A cargo drone stands on two skids; this is the left one. Heights are from the ground, x is left of the centreline, y is aft of the hook. Two sockets with 25.2 mm bores hold its upright ends at x = 201, y = -280 and y = 212, from 440 to 490 mm up; 8 mm sleeves cross them sideways at 452 and 478 mm. The pair of skids must stand at least 550 mm wide and 500 mm long, on rough ground. In a hard landing a rear leg takes about 1,150 N. Cross-brace plates are welded on at 350 mm (front) and 265 mm (rear), and a lamp is screwed to the front leg 175 mm up, fed from inside. Rain can enter at the open tops. 200 a year.

One bent tube gives both legs and the runner without a joint. It is 6061, 25 × 3 mm, and has eight bends: the toe at 50 mm radius, the others at 70 mm.

Below the knees the legs splay outward by 17°, so that the pair stands about 660 mm wide. The front leg also rakes forward and the rear one aft, and the feet touch over some 590 mm. Between them the runner rises by about 60 mm, so the skid stands on two feet and doesn't rock on a stone under its middle.

Seen from above, a rear foot may touch 150 mm from its knee. 1,150 N there make about 170 N m, and the section modulus of 1,020 mm³ keeps that near 170 MPa. Welding softens 6061, so the skid is aged after the brace plates are on.

Holes of 8.2 mm take the sleeves, 6.3 mm ones the lamp's fastening and a 9 mm one its lead. A 4 mm hole under each foot drains the rain.

CAD program (FreeCAD, mm):

```python
"""Left skid."""

import math
import FreeCAD as App
import Part
from FreeCAD import Vector

SKID_D, SKID_WALL, SKID_BEND, LEG_X, LEG_TOP, KNEE_Z, SPLAY = 25, 3, 70, 201, 490, 420, 17
SKID_BENDS = [SKID_BEND, 50, *[SKID_BEND] * 6]      # from the front knee; the toe is tighter
LEG_Y = (-280, 212)
RAKE = (-24, 11)
HUMP = [(336, -172, SKID_D / 2), (320, -100, 74), (318, 38, 74), (331, 112, SKID_D / 2)]
SKID_DRAIN, DRAIN_FROM_HUMP = 4, 60     # a hole under each foot lets out the rain that runs down the open legs
LEG_SCREW_Z = (452, 478)
LEG_HOLE = 8.2
LAMP_HOLE = 6.3
LAMP_Z = 175
LAMP_BOLT = 20
X = Vector(1, 0, 0)
Z = Vector(0, 0, 1)
BOTH = (-1, 1)
OVERCUT = 1     # the drills start and end clear of the tube's surface


def drill(point, normal, d, depth):
    """A cutter that goes into the metal from a point on a face; the normal points out of the metal."""
    return Part.makeCylinder(d / 2, depth + 2 * OVERCUT, point + normal * OVERCUT, normal * -1)


def leg(end, z, hand=1):
    """The place on the front (0) or rear (1) leg at a height: its point, the way toward the other skid, and the way up the plane of the two legs."""
    rake = math.radians(RAKE[end])
    run = (KNEE_Z - z) / math.cos(rake)
    point = Vector(hand * (LEG_X + run * math.tan(math.radians(SPLAY))), LEG_Y[end] + run * math.sin(rake), z)
    return point, X * -hand, Vector(0, -math.sin(rake), math.cos(rake))


def lamp_place(hand):
    """On the front of a front leg: its point, the way up the leg, and the way forward."""
    point, inward, rise = leg(0, LAMP_Z, hand)
    up = inward * math.sin(math.radians(SPLAY)) + rise * math.cos(math.radians(SPLAY))
    forward = inward.cross(rise) * -hand
    return point + forward * (SKID_D / 2), up, forward


def skid_corners(hand):
    ends = [[Vector(hand * LEG_X, y, LEG_TOP), Vector(hand * LEG_X, y, KNEE_Z), leg(end, SKID_D / 2, hand)[0]] for end, y in enumerate(LEG_Y)]
    return [*ends[0], *[Vector(hand * x, y, z) for x, y, z in HUMP], *ends[1][::-1]]


def skid_holes(hand):
    """Point, outward normal, diameter and depth of each hole in a skid."""
    (lamp, up, forward), corners = lamp_place(hand), skid_corners(hand)
    feet = [hump + (end - hump).normalize() * DRAIN_FROM_HUMP for end, hump in (corners[2:4], corners[::-1][2:4])]
    return ([(Vector(hand * (LEG_X + SKID_D / 2), y, z), X * hand, LEG_HOLE, SKID_D) for y in LEG_Y for z in LEG_SCREW_Z]
            + [(lamp + up * (way * LAMP_BOLT), forward, LAMP_HOLE, SKID_D) for way in BOTH] + [(lamp, forward, 9, 6)]
            + [(foot - Z * (SKID_D / 2), Z * -1, SKID_DRAIN, 2 * SKID_WALL) for foot in feet])


hand = 1

corners = skid_corners(hand)
edges = []
last = corners[0]
for a, b, c, radius in zip(corners, corners[1:], corners[2:], SKID_BENDS):
    into, out = (b - a).normalize(), (c - b).normalize()
    half = into.getAngle(out) / 2
    tangent = radius * math.tan(half)
    start = b - into * tangent
    middle = b + (out - into).normalize() * (radius / math.cos(half) - radius)
    edges.append(Part.LineSegment(last, start).toShape())
    last = b + out * tangent
    edges.append(Part.Arc(start, middle, last).toShape())
edges.append(Part.LineSegment(last, corners[-1]).toShape())
path = Part.Wire(edges)

outside, bore = [
    path.makePipeShell([Part.Wire([Part.Circle(corners[0], Z * -1, r).toShape()])], True, False)
    for r in (SKID_D / 2, SKID_D / 2 - SKID_WALL)
]
piece = outside.cut(bore)
for point, normal, d, depth in skid_holes(hand):
    piece = piece.cut(drill(point, normal, d, depth))

result = piece
Part.show(result)
```
